- Holds four drop sensors round one wheel of a mobile robot, so that it stops before an open pit.
- Datum: the robot's vertical axis and the floor; bearings count from the wheel's direction.
- Sensors: 20 × 10 × 4, two M2.5 threads 14 apart, a 2.5 lead at one end, 80 range. They must look at the floor 198 out, at about 5 and 25 degrees each side.
- Floor plate above: 6.35 thick, underside at 29.2; M4 threads at radius 165, 44 degrees each side; openings 9.5 wide for the leads at 166, 40 degrees.
- M5 screw heads, 8.5 across and 5 high, hang below the plate at radius 158, 30 degrees.
- Wheel: 127 across, at radii 129 to 159, axle 63.5 up.
- A sill 92 wide, from 162 outward and level with the plate, comes off for cleaning; leave it free.
- Skirt: 18 flat sides, one of them square to the wheel's direction; inner faces 175.7 out, lower edge 21.8 up. Keep 15 off the floor.
- Splash and dirt. 60 a year.

Slanted pockets and curved lead grooves in one thin arc would need many milling set-ups. At 60 a year it is printed in resin, lying flat.

The arc spans 94 degrees, just past the two M4 screws. It fills the height from the plate down to 18 mm above the floor, and its lower outer edge is chamfered 4 mm. Each sensor's face sits 22 mm up and 171.5 mm out, turned 50 degrees outward from straight down. The beam then meets the floor at 171.5 + 22 × tan 50° = 198 mm, after 34 mm of its 80 mm range.

The inside is hollowed to leave 2.5 mm round the wheel. The top is relieved 0.5 mm under the sill, so the sill comes off alone. Notches 5.5 mm deep clear the M5 heads. The leads lie in grooves open at the top and rise through two printed bushes that stand 2 mm above the floor plate, so water on it does not run down them.

The part in FreeCAD (millimetres):

```python
"""Sensor bow. Screwed under the floor plate, and clear of the sill, so that the sill carries no lead.
The robot's axis is z, the floor is z = 0, and the wheel's direction is -y. The facets are the skirt's 18 sides; the front one is the wheel's."""

import math
import FreeCAD as App
import Part
from FreeCAD import Vector

FLOOR_T = 6.35
CLEAR = {2.5: 2.9, 3: 3.4, 4: 4.5, 5: 5.5, 6: 6.6}


def polar(r, angle):
    return r * math.cos(math.radians(angle)), r * math.sin(math.radians(angle))


def turned(axis, angle):
    return App.Placement(Vector(), App.Rotation(axis, angle))


X, Y, UP = Vector(1, 0, 0), Vector(0, 1, 0), Vector(0, 0, 1)
LEAD_BEND = 3.1  # a cable's bending radius, in diameters
WHEEL_R, WHEEL_AT = 63.5, 144
ROLLER_R = 7
ROW_GAP = 16
BLOCK = 56
FACETS = 18
APOTHEM = 175.7
FLOOR_TOP = WHEEL_R - BLOCK / 2
FLOOR_Z = FLOOR_TOP - FLOOR_T
SILL_W = 92
SPACERS = [polar(158, a) for a in range(0, 360, 60)]
BOW_Z, BOW_FROM, BOW_TO, BOW_CHAMFER, BOW_SPAN, BOW_PLAY, BOW_RELIEF = 18, 158, 175, 4, 94, 2.5, 0.5
BOW_GRIP, BOW_COUNTERBORE, BOW_NOTCH = 4, 9.6, (11, 12, 5.5)  # the notch clears a spacer's screw
DROP, DROP_HOLES, DROP_GRIP, DROP_PLAY, DROP_LEAD_D = (20, 10, 4), [(-7, 0), (7, 0)], 2.5, 0.3, 2.5
DROP_AT, DROP_Z, DROP_TILT, DROP_ROW = 171.5, 22, 50, [(0, 17), (1, 19)]  # facet from the wheel's own, and place along it
BOW_GROOVE_Z, DROP_BYPASS, BUSH_FACET, BOW_BUSH_AT, BOW_BUSH = 22, 162, 2, 166, (6.5, 9, FLOOR_T + 2)  # the leads lie in grooves, and rise through a bush on each side of the wheel


def on_facet(k, along, out, z, side=1):
    """On the kth facet to one side of the front one."""
    return turned(UP, side * k * 360 / FACETS) * App.Placement(Vector(side * along, -out, z), App.Rotation())


DROP_PLACES = [on_facet(*row, DROP_AT, DROP_Z, side) * turned(X, 180 - DROP_TILT) for side in (1, -1) for row in DROP_ROW]
DROP_SEATS = [p * App.Placement(Vector(x, y, -DROP[2] - DROP_GRIP), App.Rotation(Y, 180)) for p in DROP_PLACES for x, y in DROP_HOLES]
BOW_BUSHES = [on_facet(BUSH_FACET, 0, BOW_BUSH_AT, FLOOR_Z, side) for side in (1, -1)]
BOW_SEATS = [on_facet(BUSH_FACET, 12, 164.5, FLOOR_Z - BOW_GRIP, side) * turned(X, 180) for side in (1, -1)]


def prism(points, height):
    """An upright solid on a polygon."""
    return Part.Face(Part.makePolygon(points + points[:1])).extrude(UP * height)


def faceted(apothem, z, height):
    """A prism with the skirt's facets."""
    r = apothem / math.cos(math.pi / FACETS)
    return prism([Vector(*polar(r, k * 360 / FACETS), z) for k in range(FACETS)], height)


def hole(d, depth, above=0):
    return Part.makeCylinder(d / 2, depth + above, Vector(0, 0, -depth))


def make_ring(bore, outside, length):
    return Part.makeCylinder(outside / 2, length).cut(Part.makeCylinder(bore / 2, length))


def drop_lead_ways(side, start):
    """From the ends of a side's two sensors to the foot of its bush; the first passes behind the second sensor."""
    back = DROP_PLACES[0].multVec(Vector(0, 0, -DROP[2] / 2))
    out, half = -back.y, math.tan(math.pi / FACETS)
    inner, outer = (along + DROP[0] / 2 for _, along in DROP_ROW)
    ways = [[(0, inner + start, out), (0, out * half, out), (1, outer - DROP[0] - 13, out + 1.5), (1, outer - DROP[0], DROP_BYPASS), (1, DROP_BYPASS * half, DROP_BYPASS),
             (BUSH_FACET, 0, BOW_BUSH_AT - 1.5)], [(1, outer + start, out), (1, outer + 3, out), (BUSH_FACET, 0, BOW_BUSH_AT + 1.5)]]
    return [[on_facet(*row, BOW_GROOVE_Z, side).Base for row in way] for way in ways]


def groove(way, width, radius):
    """A groove along a way, with rounded bends and square ends."""
    sides, starts, ends = [], [], []
    for offset in (width / 2, -width / 2):
        edges = []
        at = way[0] + UP.cross((way[1] - way[0]).normalize()) * offset
        starts.append(at)
        for before, corner, after in zip(way, way[1:], way[2:]):
            u, v = (corner - before).normalize(), (after - corner).normalize()
            inward, along = (v - u).normalize(), (u + v).normalize()
            angle = u.getAngle(v)
            trim = radius * math.tan(angle / 2)
            middle = corner + inward * (radius / math.cos(angle / 2) - radius)
            a = corner - u * trim + UP.cross(u) * offset
            b = middle + UP.cross(along) * offset
            c = corner + v * trim + UP.cross(v) * offset
            edges += [Part.LineSegment(at, a).toShape(), Part.Arc(a, b, c).toShape()]
            at = c
        end = way[-1] + UP.cross((way[-1] - way[-2]).normalize()) * offset
        edges.append(Part.LineSegment(at, end).toShape())
        ends.append(end)
        sides.append(edges)
    left, right = sides
    outline = left + [Part.LineSegment(*ends).toShape()] + right[::-1] + [Part.LineSegment(*starts).toShape()]
    return Part.Face(Part.Wire(outline)).extrude(UP * FLOOR_Z)


def wheel_room():
    width = ROW_GAP + 2 * (ROLLER_R + BOW_PLAY)
    room = Part.makeCylinder(WHEEL_R + BOW_PLAY, width, Vector(0, -WHEEL_AT + width / 2, WHEEL_R), Vector(0, -1, 0))
    return room.makeFillet(ROLLER_R + BOW_PLAY, [e for e in room.Edges if isinstance(e.Curve, Part.Circle)])


part = faceted(BOW_TO, BOW_Z, FLOOR_Z - BOW_Z)
part = part.makeChamfer(BOW_CHAMFER, [e for e in part.Edges if e.CenterOfMass.z < BOW_Z + 0.01])
part = part.common(prism([Vector()] + [Vector(*polar(2 * APOTHEM, a * BOW_SPAN / 2 - 90), 0) for a in (-1, 1)], FLOOR_Z))
part = part.cut(faceted(BOW_FROM, 0, 2 * FLOOR_Z))
part = part.cut(wheel_room())
part = part.cut(Part.makeBox(SILL_W + 2, 2 * APOTHEM, 2 * BOW_RELIEF, Vector(-SILL_W / 2 - 1, -APOTHEM, FLOOR_Z - BOW_RELIEF)))

pocket = Part.makeBox(DROP[0] + 2 * DROP_PLAY, 2 * DROP[1], 3 * DROP[2], Vector(-DROP[0] / 2 - DROP_PLAY, -DROP[1] / 2 - DROP_PLAY, -DROP[2]))
for p in DROP_PLACES:
    part = part.cut(pocket.transformed(p.toMatrix()))

for side, bush in zip((1, -1), BOW_BUSHES):
    ways = drop_lead_ways(side, DROP_PLAY)
    grooves = [groove(way, DROP_LEAD_D + 0.2, LEAD_BEND * DROP_LEAD_D) for way in ways]
    inner, outer = ([(way[-2] * 3 + way[-1]) * 0.25, way[-1]] for way in ways)
    grooves.append(prism(inner + outer[::-1], FLOOR_Z))
    grooves.append(Part.makeCylinder(BOW_BUSH[0] / 2, FLOOR_Z, Vector(bush.Base.x, bush.Base.y, BOW_GROOVE_Z)))
    part = part.cut(grooves[0].multiFuse(grooves[1:]).removeSplitter())

for p in BOW_BUSHES:
    part = part.fuse(make_ring(*BOW_BUSH).transformed(p.toMatrix()))
part = part.removeSplitter()

notch = Part.makeBox(*BOW_NOTCH, Vector(-BOW_NOTCH[0] / 2, -BOW_NOTCH[1] / 2, -BOW_NOTCH[2]))
for x, y in SPACERS:
    p = App.Placement(Vector(x, y, FLOOR_Z), App.Rotation(UP, math.degrees(math.atan2(y, x)) + 90))
    part = part.cut(notch.transformed(p.toMatrix()))

for places, d, grip, head in ((DROP_SEATS, 2.5, DROP_GRIP, 5.4), (BOW_SEATS, 4, BOW_GRIP, BOW_COUNTERBORE)):
    for p in places:
        part = part.cut(hole(CLEAR[d], grip).transformed(p.toMatrix()))
        part = part.cut(hole(head, 0, 15).transformed(p.toMatrix()))

result = part.removeSplitter()
Part.show(result)
```
